Design the pivot for a hand lever that slackens the steering spring of a warehouse robot. The lever is a 10 mm steel plate with a 16.2 mm hole. It swings 155 degrees, flat, with its underside 9 mm above the robot's upper deck, and must turn together with its pivot. Measured down from that deck's top face, the upper deck is 6 mm thick and the lower one lies from 55 to 63 mm; both have plain 16.4 mm holes in line. The spring pulls sideways with up to 730 N, 43 mm above the upper deck. The pivot must come out for repair from above, once something under the lower deck is released. 200 a year; dust and occasional damp.

The spring pulls above both decks, so the pivot works as a cantilever held at two levels. A 16 mm pin through both decks does this without a bearing housing. At the upper deck it bends with 730 × 43 = 31 N m, which is 78 MPa in a 16 mm section; S355 carries that easily.

A collar 26 mm across and 9 mm high rests on the deck and sets the lever's height. Above it the pin enters the lever by 8 mm of its 10, which leaves a recess for the weld. S355 is turned from bar, welded to the lever, then zinc plated with it.

Below, a 12 mm groove starts 63.5 mm under the collar, half a millimetre past the lower deck, so the retaining clip doesn't bind as the lever turns. With the spring unhooked, taking off that clip frees lever and pin upward.

CAD program (build123d, mm):

```python
"""Lever pin."""

from math import radians, sin, tan
from build123d import *

DECK_Z = 207
TOP_Z = 270
CRANK_Z = 274
CRANK_T = 15
LEVER_T = 10
LEVER_PIN_D = 16
LEVER_Z = CRANK_Z + CRANK_T - LEVER_T


def outline(points, plane=Plane.XY):
    """A closed sketch. A third number rounds that corner, or chamfers it if negative."""
    corners, stops, edges = [Vector(*p[:2]) for p in points], [], []
    for k, p in enumerate(points):
        here, size = corners[k], p[2] if len(p) > 2 else 0
        back, on = (corners[k - 1] - here).normalized(), (corners[(k + 1) % len(points)] - here).normalized()
        half = radians(back.get_angle(on)) / 2
        leg = size / tan(half) if size > 0 else -size
        crown = here + (back + on).normalized() * (size / sin(half) - size) if size > 0 else None
        stops.append((here + back * leg, crown, here + on * leg))
    for (a, crown, b), (c, _, _) in zip(stops, stops[1:] + stops[:1]):
        if (b - a).length > 1e-6:
            edges.append(Edge.make_line(a, b) if crown is None else Edge.make_three_point_arc(a, crown, b))
        if (c - b).length > 1e-6:
            edges.append(Edge.make_line(b, c))
    face = Face(Wire(edges))
    return plane * (face if face.normal_at().Z > 0 else -face)


def half_section(points):
    """The (radius, z) outline of a turned piece."""
    return outline(points, Plane.XZ)


CLIPS = {8: (16, 1), 12: (23, 1.3)}  # groove: outside, thickness
LEVER_GRIP = TOP_Z - DECK_Z + 0.5

r, collar, groove = LEVER_PIN_D / 2, LEVER_Z - TOP_Z, -LEVER_GRIP - CLIPS[12][1] - 0.05
with BuildPart() as p:
    revolve(half_section([(0, collar + LEVER_T - 2), (r, collar + LEVER_T - 2, -0.8), (r, collar), (r + 5, collar), (r + 5, 0), (r, 0), (r, -LEVER_GRIP), (6, -LEVER_GRIP), (6, groove), (r, groove), (r, -LEVER_GRIP - 5, -0.8), (0, -LEVER_GRIP - 5)]))

result = p.part
```
